The forearm of a small robot joins a roll gear to a tilting wrist. From the wrist centre, with x towards the tool, the gear's output face is at x = -168 mm: a 54 mm spigot, which stands 3.5 mm out of the gear's fixed 64 mm case, with twelve M3 threads on a 40 mm circle and a 4 mm dowel. The fixed elbow ends at x = -175. The wrist is 67 mm wide and 43 mm in radius, has a 66 mm round nose that ends 83 mm from its centre, tilts ±120° about the y axis, and hangs in two bearings of 52 mm outside diameter at y = ±36.5 to ±43.5. A 40 mm square motor, 93 mm long, lies across the arm at x = -81 and goes in from one side. Cables come through the gear's centre, in a tube whose 25 mm bush sits in the forearm, and must leave on the other side. Each side of the fork takes a bearing's seat or retainer, with six M3 screws on a 61 mm circle, and a cover, with six M3 at x = 12.1, -45 and -98.1 (z = ±37.1, ±39 and ±29.9). The motor's plate has two M4 on the -y side, at x = -81, z = ±26.5. On the +y side are a cable clip's M4 at x = -81, z = 26.5, a cable guide's two M4 at x = -40, z = ±26.5, and an M5 earth screw at x = -48, z = -8. The tool pushes with up to 120 N at x = 88. Indoor use, 200 a year.

I need a stiff hollow neck that opens into a fork, with a motor inside. That is a cored shape, so it is sand cast in A356 and then milled from four sides.

The neck narrows from 106 mm at the gear to 90 mm, with a wall of 5 to 5.5 mm as far as x = -118. There 120 N on a 206 mm lever gives 25 Nm and about 1 MPa, so the foundry and stiffness set the wall, not strength.

The fork is 96 mm wide, just enough for the 93 mm motor. Its prongs stand 70 mm apart and leave 1.5 mm on each side of the wrist. The root is at x = -47.5, 4.5 mm behind the wrist, and slopes back above and below for the tilted wrist. A window of 49 x 43 mm on each side takes the motor in and lets the cables out.

The gear's screws go in from the fork through a 48 mm bore, so the neck needs no split. A 50 mm plug then closes the bore at the fork.

The part in FreeCAD (millimetres):

```python
"""Forearm."""

import math
import FreeCAD as App
import Part
from FreeCAD import Vector


def circle(d, count, start=0):
    return [(d / 2 * math.cos(a), d / 2 * math.sin(a)) for a in (math.radians(start + 360 * k / count) for k in range(count))]


def centres(driven, driver, teeth, pitch):
    """The distance between the two pulleys of a belt."""
    r1, r2, c = driven * pitch / math.tau, driver * pitch / math.tau, 50
    for _ in range(20):
        a = math.asin((r1 - r2) / c)
        c = (teeth * pitch - math.pi * (r1 + r2) - 2 * a * (r1 - r2)) / (2 * math.cos(a))
    return c


FOREARM = 325
PITCH = {3: 0.5, 4: 0.7, 5: 0.8}
CLEARANCE = {3: 3.4}  # ISO 273, medium
LEAD_IN = 0.5
PLAY = 0.04
DRAFT = 1.2
GEAR_FACE, GEAR_OUT_D, GEAR_OUT_PCD, GEAR_OUT_COUNT, GEAR_OUT_SCREW, GEAR_DOWEL = 20, 54, 40, 12, 3, 4  # the roll gear
WRIST_BELT = (30, 24, 81, 3)  # driven, driver, teeth, pitch
RING_BEARING = (40, 52, 7)
FLOOR = 8
REGISTER = 3
DOWEL_LONG, DOWEL_IN_GEAR = 12, 7
BUSH_D = 25
BUSH_RECESS = 30
BUSH_LAND = 3.5
ELBOW_NOSE = 150
MARK_WIDTH = 12
FOREARM_MARK = (12, 56)
FORK_R = 44
FORK_LENGTH = 73
FORK_HALF = 48
FORK_GAP = 35
FOREARM_REAR, FOREARM_RECESS = ELBOW_NOSE + 1 - FOREARM, 92
NECK = [(FOREARM_REAR, 53, 53, 2), (-158, 51, 50.5, 2), (-138, 47, 46, 2), (-118, 45, 43, 2.1), (-98, 45, 42, 2.6), (-76, 45, 41.5, 4)]  # x, half width, half height, fullness
NECK_ROOM = [(-158.5, 45.5, 45, 2), (-138, 42, 41, 2), (-118, 39.5, 38, 2.1), (-98, 35.5, 37, 2.6), (-72, 34.5, 37, 4)]
FORK_ROOT = [(-47.5, 0), (-48, 12), (-68, 46)]  # clears the wrist at both ends of its range
WINDOW_X = -83.5
WINDOW_SIZE = (49, 43)
ROOT_BORE = 48
PLUG_D = 50
PLUG_SEAT = -57
J4_OUTPUT = 137 - FOREARM
J4_FACE = J4_OUTPUT + GEAR_FACE
SEAT_LEVEL = J4_FACE + FLOOR  # where the heads of the output screws bear
SIDE_SCREW_R = 39
SIDE_SPOTS = [(x + SIDE_SCREW_R * math.cos(math.radians(a)), way * SIDE_SCREW_R * math.sin(math.radians(a))) for x, a in ((0, 72), (-45, 90), (-FORK_LENGTH, 130)) for way in (1, -1)]
FORK_NOTCH = 3
SEAT_PCD = 61
SEAT_SPOTS = circle(SEAT_PCD, 6, 30)
J5_MOTOR_X = -centres(*WRIST_BELT)
EAR_Y = 26.5


def egg(x, half, top, full, count=32):
    """The outline of an oval across the x axis."""
    points = []
    for k in range(count):
        s, c = math.sin(math.tau * k / count), math.cos(math.tau * k / count)
        r = (abs(s) ** full + abs(c) ** full) ** (-1 / full)
        points.append(Vector(x, -half * r * s, top * r * c))
    curve = Part.BSplineCurve()
    curve.interpolate(Points=points, PeriodicFlag=True, Parameters=[float(k) for k in range(count + 1)])
    return Part.Wire([curve.toShape()])


def neck_loft(rows):
    return Part.makeLoft([egg(*row) for row in rows], True, False, False, 8)


def polygon(points):
    return Part.Face(Part.makePolygon(points + points[:1]))


def rounded(length, width, r):
    """The outline of a rounded rectangle, centred in XY."""
    x, y = length / 2 - r, width / 2 - r
    corners = [(x, y), (-x, y), (-x, -y), (x, -y)]
    arcs = [Part.makeCircle(r, Vector(cx, cy, 0), Vector(0, 0, 1), 90 * k, 90 * k + 90) for k, (cx, cy) in enumerate(corners)]
    edges = []
    for arc, after in zip(arcs, arcs[1:] + arcs[:1]):
        edges += [arc, Part.makeLine(arc.Vertexes[-1].Point, after.Vertexes[0].Point)]
    return Part.Wire(edges)


def bore(mouth, way, steps, lead=0):
    """A stepped bore that goes from its mouth along way: steps (diameter, down to depth), with a lead-in."""
    points, z = [(0, 0), (steps[0][0] / 2 + lead, 0)], lead
    for d, end in steps:
        points += [(d / 2, z), (d / 2, end)]
        z = end
    points = list(dict.fromkeys(points + [(0, z)]))
    cutter = polygon([Vector(r, 0, h) for r, h in points]).revolve(Vector(0, 0, 0), Vector(0, 0, 1), 360)
    cutter.Placement = App.Placement(mouth, App.Rotation(Vector(0, 0, 1), way))
    return cutter


def taps(side, m, depth, spots):
    """Tapped holes in one side of the fork, at (x, z)."""
    steps = [(m, depth), (m - PITCH[m], depth + 2 * PITCH[m])]
    return [bore(Vector(x, side * FORK_HALF, z), Vector(0, -side, 0), steps) for x, z in spots]


def zero_mark():
    """The lug that shows the axis' zero."""
    long, height = FOREARM_MARK
    deep = 8
    grow = deep * math.tan(math.radians(5))
    upper = rounded(long, MARK_WIDTH, 3)
    lower = rounded(long + 2 * grow, MARK_WIDTH + 2 * grow, 3 + grow)
    x = FOREARM_REAR + 2 + long / 2
    upper.translate(Vector(x, 0, height))
    lower.translate(Vector(x, 0, height - deep))
    return Part.makeLoft([lower, upper], True, True)


def stadium():
    y, r, rear = -FORK_HALF, FORK_R, -FORK_LENGTH
    outline = Part.Wire([
        Part.makeLine(Vector(rear, y, -r), Vector(0, y, -r)),
        Part.Arc(Vector(0, y, -r), Vector(r, y, 0), Vector(0, y, r)).toShape(),
        Part.makeLine(Vector(0, y, r), Vector(rear, y, r)),
        Part.Arc(Vector(rear, y, r), Vector(rear - r, y, 0), Vector(rear, y, -r)).toShape(),
    ])
    return Part.Face(outline).extrude(Vector(0, 2 * FORK_HALF, 0))


def fork_gap():
    reach, lean = FORK_R + 2, (FORK_R + 2) * math.tan(math.radians(DRAFT))
    side = FORK_ROOT[::-1] + [(x, -z) for x, z in FORK_ROOT[1:]] + [(reach, -reach), (reach, reach)]
    front = [(FORK_GAP, 0), (FORK_GAP + lean, reach), (-FORK_GAP - lean, reach), (-FORK_GAP, 0), (-FORK_GAP - lean, -reach), (FORK_GAP + lean, -reach)]
    gap = polygon([Vector(x, -FORK_HALF, z) for x, z in side]).extrude(Vector(0, 2 * FORK_HALF, 0))
    return gap.common(polygon([Vector(-FORK_LENGTH, y, z) for y, z in front]).extrude(Vector(2 * FORK_LENGTH, 0, 0)))


def forearm_skin():
    skin = stadium().fuse(neck_loft(NECK)).removeSplitter()
    return skin.cut(fork_gap()).fuse(zero_mark()).removeSplitter()


def forearm_room():
    # the motor goes in on the right (-y), the cables come out on the left
    half = FORK_HALF + 1
    window = Part.Face(rounded(*WINDOW_SIZE, 2))
    window.rotate(Vector(0, 0, 0), Vector(1, 0, 0), 90)
    window.translate(Vector(WINDOW_X, -half, 0))
    return neck_loft(NECK_ROOM).fuse(window.extrude(Vector(0, 2 * half, 0))).removeSplitter()


forearm = forearm_skin().cut(forearm_room())

# Along x: the plug's seat, the way for the key, and the seat of the output screws.
root = FORK_ROOT[0][0] + 1
forearm = forearm.cut(bore(Vector(root, 0, 0), Vector(-1, 0, 0), [(PLUG_D, root - PLUG_SEAT), (ROOT_BORE, root - SEAT_LEVEL)]))

# The recess for the gear, and the bores in its floor: register, room for a bush's collar, and the seat of the bush.
forward = Vector(1, 0, 0)
floor = J4_FACE - REGISTER
forearm = forearm.cut(bore(Vector(FOREARM_REAR, 0, 0), forward, [(FOREARM_RECESS, floor - FOREARM_REAR)], LEAD_IN))
register_steps = [(GEAR_OUT_D + PLAY, REGISTER), (BUSH_RECESS, SEAT_LEVEL - BUSH_LAND - floor), (BUSH_D, SEAT_LEVEL + 3 - floor)]
forearm = forearm.cut(bore(Vector(floor, 0, 0), forward, register_steps, LEAD_IN))

output_holes = [bore(Vector(J4_FACE, y, z), forward, [(CLEARANCE[GEAR_OUT_SCREW], FLOOR)]) for y, z in circle(GEAR_OUT_PCD, GEAR_OUT_COUNT)]
# The link's hole for the dowel that clocks it, and shares the torque with the screws.
dowel_y, dowel_z = circle(GEAR_OUT_PCD, 1, 180 / GEAR_OUT_COUNT)[0]
dowel_depth = DOWEL_LONG - DOWEL_IN_GEAR + 0.3
dowel_hole = bore(Vector(J4_FACE, dowel_y, dowel_z), forward, [(GEAR_DOWEL, dowel_depth), (GEAR_DOWEL - 0.2, dowel_depth + 1)])
forearm = forearm.cut(output_holes + [dowel_hole])

for side in (-1, 1):
    forearm = forearm.cut(bore(Vector(0, side * FORK_HALF, 0), Vector(0, -side, 0), [(RING_BEARING[1], FORK_HALF - FORK_GAP + 1)], LEAD_IN))
    holes = taps(side, 3, 7, SEAT_SPOTS + SIDE_SPOTS)
    if side < 0:
        holes += taps(side, 4, 8.5, [(J5_MOTOR_X, -EAR_Y), (J5_MOTOR_X, EAR_Y)])
    else:
        holes += taps(side, 4, 8.5, [(J5_MOTOR_X, EAR_Y), (-40, -EAR_Y), (-40, EAR_Y)])
        holes += taps(side, 5, 7, [(-48, -8)])
    forearm = forearm.cut(holes)

forearm = forearm.cut(Part.makeCylinder(FORK_NOTCH / 2, FORK_HALF - FORK_GAP, Vector(0, FORK_GAP, FORK_R), Vector(0, 1, 0)))

result = forearm.removeSplitter()
Part.show(result)
```
